Two fan wheels, 355 mm across and 587.5 mm apart, blow toward each other inside a ceiling fan filter unit, and a wall midway between them must stop the streams from meeting head on. Heights are from the outer face of the unit's top: the wheels discharge between 62 and 125 mm down, two carrying rails have their undersides 60.8 mm down, with 4.1 mm holes 212 mm either side of the centreline and 11 mm to both left and right of the midplane, and two air-spreading plates have their upper faces 175 mm down, reaching from 235 to 545 mm from the centreline, with holes at 255 and 525 mm, 11 mm to the right. The wall also holds up the middle of those plates, which weigh about 2.2 kg each, and stays clear of the fan hatches that begin 94 mm from the midplane; 2,000 a year, in clean air at 5 to 40 °C.

One sheet does both jobs here: it separates the streams and hangs the plates from the rails. It is 0.8 mm galvanised steel, laser cut and folded to a Z.

The web is 114.2 mm high, exactly the distance from the rails' undersides to the plates. That covers the whole height at which the wheels discharge. It is 1,090 mm long, so it ends level with the plates' outer edges.

The load is small. Air at 13.5 m/s has a pressure of 0.6 x 13.5² = 109 Pa, or 14 N over 0.124 m² if one fan blows alone. The plates add about 13 N each.

The 20 mm flanges point opposite ways. The upper one uses the rails' left-hand holes, so a rivet gun reaches it straight from below. If both flanges pointed to the right, the lower one would be in the way. Steel rivets of 4 mm hold the upper flange, and 3.2 mm ones the lower.

The part in CadQuery (millimetres):

```python
"""Divider. z runs up from the plates' upper faces, 175 below the outer face of the unit's top;
x runs right from the midplane, y along the web from the centreline."""

import cadquery as cq

SHEET = 0.8
LAP = 20  # riveted flanges
RIVET_LINE = 11
RIVET_HOLE = 3.3
STEEL_RIVET_HOLE = 4.1
BEARER_H = 60
HOLDER_SCREW_LINE = 212
BAFFLE_W, BAFFLE_Y, BAFFLE_Z = 310, 390, -175
DIVIDER_L = 2 * BAFFLE_Y + BAFFLE_W
BAFFLE_RIVETS = (-135, 135)
TRAY_RIVETS = [side * BAFFLE_Y + y for side in (-1, 1) for y in BAFFLE_RIVETS]

INNER_R, OUTER_R = SHEET, 2 * SHEET  # bends
web = SHEET / 2
top = -BAFFLE_Z - BEARER_H - SHEET


def holes(points, d):
    return cq.Workplane("XY").pushPoints(points).circle(d / 2).extrude(top)


divider = (
    cq.Workplane("XZ")
    .moveTo(LAP, 0)
    .lineTo(OUTER_R - web, 0)
    .tangentArcPoint((-web, OUTER_R), relative=False)
    .lineTo(-web, top - SHEET - INNER_R)
    .tangentArcPoint((-web - INNER_R, top - SHEET), relative=False)
    .lineTo(-LAP, top - SHEET)
    .lineTo(-LAP, top)
    .lineTo(web - OUTER_R, top)
    .tangentArcPoint((web, top - OUTER_R), relative=False)
    .lineTo(web, SHEET + INNER_R)
    .tangentArcPoint((web + INNER_R, SHEET), relative=False)
    .lineTo(LAP, SHEET)
    .close()
    .extrude(DIVIDER_L / 2, both=True)
    .cut(holes([(RIVET_LINE, y) for y in TRAY_RIVETS], RIVET_HOLE))
    .cut(holes([(-RIVET_LINE, side * HOLDER_SCREW_LINE) for side in (-1, 1)], STEEL_RIVET_HOLE))
)

result = divider
```
